Two steel handle tubes enter a hollow steel post from left and right and end inside it, close together. They need a tie between their inner ends, so that a push on one handle is shared with the other.

- Datum: the post's centreline, level with the hand grips.
- Tubes: 33.7 mm in diameter, 2 mm wall, both in one upright plane and each sloping down at 45° towards the centreline. The lines along their upper sides would meet 321.7 mm below the datum, in a V that opens upward.
- Post: inner walls 67 mm either side of the centreline.
- Load: 300 N on one grip, shared with the tubes' welds to the post walls.
- The post is closed and dry inside.
- One for each machine, 100 a year.

The tubes already form a right-angled V, so the simplest tie is a flat plate standing in it. I cut it from S235 by laser and weld it to both tubes; it is then coated with the post.

Its flanks slope at 45° and lie along the tubes' upper sides. It is 100 mm wide at the top, which keeps it 17 mm from each post wall, and 16 mm wide at the bottom, so it stops short of the sharp root of the V. The height of 42 mm gives each flank 59 mm of seam. The plate is 6 mm thick.

It is the same left and right, so it can't be fitted the wrong way round.

CAD program (CadQuery, mm):

```python
"""Loop gusset."""

import math
import cadquery as cq

LOOP_D = 33.7
LOOP_R = 76
LOOP_START = 104
LOOP_GRIP = 58
LOOP_BEND = 135
GUSSET_X, GUSSET_T = (8, 50), 6  # joins the loops inside the post
SIDES = (-1, 1)

bend = math.radians(LOOP_BEND)
LOOP_END = cq.Vector(
    LOOP_START + LOOP_GRIP + LOOP_R * math.sin(bend),
    -LOOP_R + LOOP_R * math.cos(bend),
)

crotch = LOOP_END.y - LOOP_END.x + LOOP_D / math.sqrt(2)
gusset = (
    cq.Workplane("XZ")
    .polyline([(side * x, crotch + x) for side in SIDES for x in GUSSET_X[::side]])
    .close()
    .extrude(GUSSET_T / 2, both=True)
)

result = gusset
```
